This plate carries the gear motor that slews a small robot arm by a toothed belt. Take the motor's shaft as origin and its mounting face as z 0, with z towards the shaft's end and y along the belt.

- Motor: 22 mm pilot, four M3 threads on a 28 mm circle at 45°.
- Supports: four M4 threaded posts at (±29, ±16), ending at z 0. The motor must slide 2 mm each way along y to tension the belt.
- A bearing bridge for the shaft's end stands on the plate, held by four M3 screws at (±25, ±4.5). Its feet reach x ±30.
- The pulley, 24.7 mm across its flanges, starts at z 4.
- The belt pulls 202 N at peak torque.
- One per arm, 100 a year, indoors inside a closed base.

A flat plate does all of this, so it is laser-cut from 5052-H32 and then drilled, countersunk and tapped.

The pulley decides the thickness. It starts 4 mm from the motor's face and overhangs the motor screws, whose heads begin 10.6 mm from the shaft. With 3 mm of plate only 1 mm is left, and even a button head needs 1.65 mm, so the four screws are countersunk flush.

The outline is 72 x 48 mm. It covers the bridge's feet and leaves 3.75 mm of metal beyond the ends of the slots. These are 8.5 x 4.5 mm: an M4 clearance hole drawn out by 2 mm each way along the belt. The bridge is screwed into the plate itself, so both ends of the shaft move together when the belt is tensioned. The pilot hole is 22.3 mm.

The part in build123d (millimetres):

```python
"""Waist motor plate."""

import math
from collections import namedtuple
from build123d import *

CUT_PLAY = 0.3
Motor = namedtuple("Motor", "frame length head_d head_l pilot pcd screw shaft reach key brake_d", defaults=(0, 0))
WAIST_MOTOR = Motor(42.3, 48, 36, 27, 22, 28, 3, 8, 26, key=3)  # NEMA 17, low-backlash planetary head 5:1
Belt = namedtuple("Belt", "pitch length width small large under back groove depth flank lip")  # under: pitch line to tooth tips; lip: their radius
WAIST_BELT = Belt(5, 400, 12, 14, 56, 0.57, 1.5, 3.2, 2.2, 6, 0.45)  # HTD 5M


def centres(belt):
    """The distance between two pulleys at which the belt is taut."""
    spare = belt.length - belt.pitch * (belt.small + belt.large) / 2
    step = belt.pitch * (belt.large - belt.small) / math.pi
    return round((spare + math.sqrt(spare**2 - 2 * step**2)) / 4, 1)


def ring(pcd, angles, x=0):
    return [(x + pcd / 2 * math.cos(math.radians(a)), pcd / 2 * math.sin(math.radians(a))) for a in angles]


def pair(x, z):
    return [(x, z), (x, -z)]


FOUR = range(45, 360, 90)
BRIDGE_SCREWS = pair(-25, 4.5) + pair(25, 4.5)
WAIST_MOTOR_X = -centres(WAIST_BELT)
PLATE_T = 3
TRAVEL = 2
WAIST_POSTS = pair(WAIST_MOTOR_X - 16, 29) + pair(WAIST_MOTOR_X + 16, 29)
CUT = Mode.SUBTRACT


def on_face(place, points, z, way=1):
    return [place * Pos(x, y, z) * Rot(90 - 90 * way, 0, 0) for x, y in points]


ORIGIN = Location()
HEADS = {  # across, high, key
    "ISO4762": {2: (3.8, 2, 1.5), 2.5: (4.5, 2.5, 2), 3: (5.5, 3, 2.5), 4: (7, 4, 3), 5: (8.5, 5, 4)},
    "ISO7380": {3: (5.7, 1.65, 2)},
    "ISO7380-2": {4: (9.4, 2.2, 2.5)},
    "ISO10642": {3: (6.72, 1.86, 2), 4: (8.96, 2.48, 2.5), 5: (11.2, 3.1, 3)},
    "ISO4026": {3: (3, 0, 1.5)},
}
CAP, BUTTON, FLANGED, SUNK, GRUB = HEADS
CLEAR = {2: 2.4, 2.5: 2.9, 3: 3.4, 4: 4.5, 5: 5.5}


def outline(corners):
    """A polygon of (x, y) or (x, y, corner radius)."""
    with BuildSketch() as sketch:
        points = [c[:2] for c in corners]
        turn = sum(a[0] * b[1] - a[1] * b[0] for a, b in zip(points, points[1:] + points[:1]))
        Polygon(*(points if turn > 0 else points[::-1]), align=None)
        for corner in corners:
            if len(corner) > 2:
                fillet(sketch.vertices().sort_by_distance((*corner[:2], 0))[0], corner[2])
    return sketch.sketch


def discs(points, d):
    with BuildSketch() as sketch:
        with Locations(*points):
            Circle(d / 2)
    return sketch.sketch


def slots(points, length, width, angle=0):
    with BuildSketch() as sketch:
        with Locations(*points):
            SlotOverall(length, width, rotation=angle)
    return sketch.sketch


def layer(sketch, z0, z1, mode=Mode.ADD):
    extrude(Plane.XY.offset(z0) * sketch, z1 - z0, dir=(0, 0, 1), mode=mode)


def countersinks(places, d, depth):
    with Locations(*places):
        CounterSinkHole(CLEAR[d] / 2, HEADS[SUNK][d][0] / 2, depth, 90)


def oblong(x0, x1, y, corner=2):
    return [(x0, -y, corner), (x1, -y, corner), (x1, y, corner), (x0, y, corner)]


corners = oblong(-36, 36, 24, 3)
motor = WAIST_MOTOR
slot_places = [(y, x - WAIST_MOTOR_X) for x, y in WAIST_POSTS]
slot_d = 4
travel = TRAVEL
slot_angle = 90
bridged = True

with BuildPart() as part:
    layer(outline(corners), 0, PLATE_T)
    layer(discs([(0, 0)], motor.pilot + CUT_PLAY), 0, PLATE_T, CUT)
    layer(discs(ring(motor.pcd, FOUR), CLEAR[motor.screw]), 0, PLATE_T, CUT)
    layer(slots(slot_places, CLEAR[slot_d] + 2 * travel, CLEAR[slot_d], slot_angle), 0, PLATE_T, CUT)
    if bridged:
        countersinks(on_face(ORIGIN, ring(motor.pcd, FOUR), PLATE_T), motor.screw, PLATE_T)
        layer(discs(BRIDGE_SCREWS, 3), 0, PLATE_T, CUT)

result = part.part
```
